- Spine of a robot gripper. It carries eight movable arm bases and hides hoses and cables.
- Datum: the beam's centre; x along it, z up.
- Bases: 60 mm wide, the outermost also 60 mm long, on the front, rear and lower faces, up to 256 mm from the middle, with 30 mm of outward adjustment. Their M6 nut strips are 10 × 6 mm, in rows 20 mm either side of each face's middle.
- Rear face: 6 mm dowels at x = ±55, z = 0, whose spacing may err by 0.4 mm; grommets for 16 mm holes in a 2 mm panel at x = ±118.
- Front face: tubes of 21 mm bore open onto it at x = −177.5 and 173, z = 0; a 12.6 mm cable splitter enters at x = −7, z = 2.
- Ends: covers with M4 screws at z = ±33.5.
- Load: 130 N at 250 mm on each side.
- At most 2 kg. Indoors, press oil.
- 300 a year.

The same nut rows run the full length of every face, which calls for an extrusion. 6063-T6 fills thin walls well, and anodising protects it.

The lower face is 60 mm deep to match a base, and the front and rear faces are 78 mm high. A length of 650 mm leaves 39 mm beyond the outermost base for adjustment.

Each slot has a 6.2 mm mouth and an 11.4 mm room behind 2.2 mm lips. Between the slots the hollow reaches the 2 mm outer wall in bays 25 mm wide, so the line holes, 22 mm high, miss the slots. These holes don't move with their two front bases: if they were round, the wall would start to cover the tube's 21 mm bore after 0.5 mm of travel. Each is therefore 52 mm long and runs outward from its base's place at x = −177.5 or 173, which keeps the bore clear over 30 mm of outward adjustment. The base is 84 mm long and covers the hole all the way, with 1 mm to spare at either end of the travel. A front base that is moved inward, or further out, still needs a new 22 mm hole, drilled and deburred at its new x, z = 0, before its lines go back in. More than 1 mm past either end of the travel, the base also bares an end of the old hole, which then needs a glued-on cover against the press oil. Two screw ports are extruded in and only need tapping at the ends.

Bending hardly matters: 130 N × 250 mm is 32 N m, about 2 MPa in this section. The section, about 970 mm², gives 1.7 kg.

One dowel has a round hole and the other a 7 × 6.04 mm slot along x, which takes up 0.5 mm of spacing error either way.

The model, in CadQuery:

```python
"""Beam."""

import cadquery as cq

SIDES = (1, -1)
BEAM_L, BEAM_D, BEAM_H, BEAM_R = 650, 60, 78, 1.5
BEAM_WALL, SLOT_WALL = 2, 1.8
SLOT_AT = 20  # from the middle of each face
SLOT_W, SLOT_LIP, SLOT_ROOM, SLOT_DEEP, SLOT_BEVEL = 6.2, 2.2, 11.4, 9.7, 2  # groove for slot 6 nuts
PORT_AT, PORT_BOSS, PORT_CORE, PORT_THREAD = 33.5, 7.4, 3.3, 12  # M4 screw ports
LINE_HOLE, PLUG_HOLE = 22, 13  # ways for the lines
LINE_TRAVEL = 30  # the line holes are longer by this, outward, so that their bases can be moved
LINE_X = (-177.5, 173)
GROMMET_X = 118
GROMMET_HOLE = 16
PLATE_X = -1.5
PLUG_AT = (-5.5, 2)
MOUNT_X = 55
DOWEL_D = 6
DOWEL_SLOT = 7  # in the beam one dowel stands in a hole and the other in a slot of this length, which takes up the error in their distance
TIGHT = 0.02
RUNNING = 0.04


def section_plane(x=-BEAM_L / 2):
    """The plane of the beam's section (y, z), at x; it faces +x."""
    return cq.Workplane("YZ", origin=(x, 0, 0))


def across(y):
    """The plane of side views (x, z), at y; it faces -y."""
    return cq.Workplane("XZ", origin=(0, y, 0))


def beam_hollow():
    y, z, inner = BEAM_D / 2, BEAM_H / 2, SLOT_AT - SLOT_ROOM / 2 - SLOT_WALL
    deep, bevel = SLOT_DEEP + SLOT_WALL, SLOT_BEVEL + 1
    round_corners = [(inner, z - BEAM_WALL), (y - deep, z - deep), (y - BEAM_WALL, inner)]
    quarter = [
        round_corners[0],
        (inner, z - deep + bevel),
        (inner + bevel, z - deep),
        round_corners[1],
        (y - deep, inner + bevel),
        (y - deep + bevel, inner),
        round_corners[2],
    ]
    half = [(-a, b) for a, b in reversed(quarter)] + quarter
    outline = half + [(a, -b) for a, b in reversed(half)]

    def is_round(edge):
        c = edge.Center()
        return any(abs(abs(c.y) - a) < 0.01 and abs(abs(c.z) - b) < 0.01 for a, b in round_corners)

    return section_plane().polyline(outline).close().extrude(BEAM_L).edges("|X").filter(is_round).fillet(1)


def beam_groove(angle, side):
    """One of the eight grooves, in the face that is turned by angle from the top."""
    half = [
        (SLOT_W / 2, 1),
        (SLOT_W / 2, -SLOT_LIP),
        (SLOT_ROOM / 2, -SLOT_LIP),
        (SLOT_ROOM / 2, SLOT_BEVEL - SLOT_DEEP),
        (SLOT_ROOM / 2 - SLOT_BEVEL, -SLOT_DEEP),
    ]
    outline = half + [(-a, b) for a, b in reversed(half)]
    mouth = (BEAM_D if angle % 180 else BEAM_H) / 2
    return (
        section_plane()
        .polyline([(side * SLOT_AT + a, mouth + b) for a, b in outline])
        .close()
        .extrude(BEAM_L)
        .rotate((0, 0, 0), (1, 0, 0), angle)
    )


def beam_holes():
    """(x, z, diameter, side) of the round ways through the front (-1) and the rear wall (1)."""
    return [(PLATE_X + PLUG_AT[0], PLUG_AT[1], PLUG_HOLE, -1),
            *((s * GROMMET_X, 0, GROMMET_HOLE, 1) for s in SIDES)]


def mount_dowels():
    return [(s * MOUNT_X, 0) for s in SIDES]


ports = [(0, s * PORT_AT) for s in SIDES]

beam = cq.Workplane("XY").box(BEAM_L, BEAM_D, BEAM_H).edges("|X").fillet(BEAM_R).cut(beam_hollow())
for angle in (0, 90, 180, 270):
    for s in SIDES:
        beam = beam.cut(beam_groove(angle, s))

# screw ports
beam = (
    beam
    .union(section_plane().pushPoints(ports).circle(PORT_BOSS / 2).extrude(BEAM_L))
    .union(section_plane().pushPoints(ports).rect(PORT_BOSS * 0.6, 2 * (BEAM_H / 2 - 1 - PORT_AT)).extrude(BEAM_L))
    .cut(section_plane().pushPoints(ports).circle(PORT_CORE / 2).extrude(BEAM_L))
)

for x, z, d, side in beam_holes() + [(*mount_dowels()[0], DOWEL_D + TIGHT, 1)]:
    beam = beam.cut(across(side * BEAM_D / 2).center(x, z).circle(d / 2).extrude(side * 2 * BEAM_WALL))

beam = beam.cut(
    across(BEAM_D / 2)
    .pushPoints([mount_dowels()[1]])
    .slot2D(DOWEL_SLOT, DOWEL_D + RUNNING)
    .extrude(2 * BEAM_WALL)
)

# line holes, from each front base's place outward
beam = beam.cut(
    across(-BEAM_D / 2)
    .pushPoints([(x + s * LINE_TRAVEL / 2, 0) for x, s in zip(LINE_X, (-1, 1))])
    .slot2D(LINE_TRAVEL + LINE_HOLE, LINE_HOLE)
    .extrude(-2 * BEAM_WALL)
)

for x in (-BEAM_L / 2, BEAM_L / 2 - PORT_THREAD):
    beam = beam.cut(section_plane(x).pushPoints(ports).circle(2).extrude(PORT_THREAD))  # M4

result = beam
```
